A robot's cast base is lowered by crane on to a steel floor plate and must come back to the same place each time. Two of its M24 foot bolts, 800 mm apart, are to have a locating piece around them. Taking the joint between plate and base as zero, the plate has a 36 mm bore going 8 mm down, with the M24 thread below it, and the base has a 36 mm bore going 15 mm up. The locating piece stays in the plate when the base is lifted. Should the bolts lose their grip, a stop of 8 kN m on the base would load each piece with 10 kN sideways. We need 800 a year.

A ring around the bolt needs no extra holes in either casting or plate. It is turned from 42CrMo4. The lower part is 36.04 mm across and is pressed into the plate. Above the joint it is 35.96, which leaves the base 0.04 mm of play.

With two round bores 800 mm apart that is too little. An iron base 5 K warmer than the plate is 800 × 0.000011 × 5 = 0.044 mm longer between them, before any error in boring, and can jam on the sleeves. The base's designer is therefore asked to make one of its two bores a slot before the base is cast and machined: 36 mm wide, 36.4 mm long on the line between the sleeves, and 15 mm deep like the other. That leaves 0.22 mm on either side of the sleeve along the line, five times what the 5 K take. The round bore sets the place and the slot only the angle, so both sleeves can be round and alike. The 10 kN push across the line, where the slot fits as closely as the bore.

The top 5 mm taper to 32 mm, so a base hanging from a crane may be 2 mm off and still find its way down. At 14 mm high the sleeve stays 1 mm short of the bore's floor, and the base sits on the plate, not on the sleeve. The 26 mm bore clears the bolt and leaves a 5 mm wall. Its section of 485 mm² sees 21 MPa in shear from 10 kN.

The part in CadQuery (millimetres):

```python
"""Guide sleeve. Pressed into the floor plate, it places the base."""

import cadquery as cq

LEAD_IN = 0.8
SLIP = 0.04
PRESS = 0.04
CLEARANCE = {3: 3.4, 4: 4.5, 5: 5.5, 6: 6.6, 8: 9, 10: 11, 12: 13.5, 16: 17.5, 20: 22, 24: 26}
GUIDE_SLEEVE = 36
SLEEVE_ENDS = (-8, 14)

low, high = SLEEVE_ENDS
press = (GUIDE_SLEEVE + PRESS) / 2
slip = (GUIDE_SLEEVE - SLIP) / 2
bore = CLEARANCE[24] / 2

result = (
    cq.Workplane("XZ")
    .polyline([
        (press - LEAD_IN, low),
        (press, low + LEAD_IN),
        (press, -1),
        (slip, 0),
        (slip, high - 5),
        ((GUIDE_SLEEVE - 4) / 2, high),
        (bore + 0.5, high),
        (bore, high - 0.5),
        (bore, low + 0.5),
        (bore + 0.5, low),
    ])
    .close()
    .revolve(360, (0, 0, 0), (0, 1, 0))
)
```
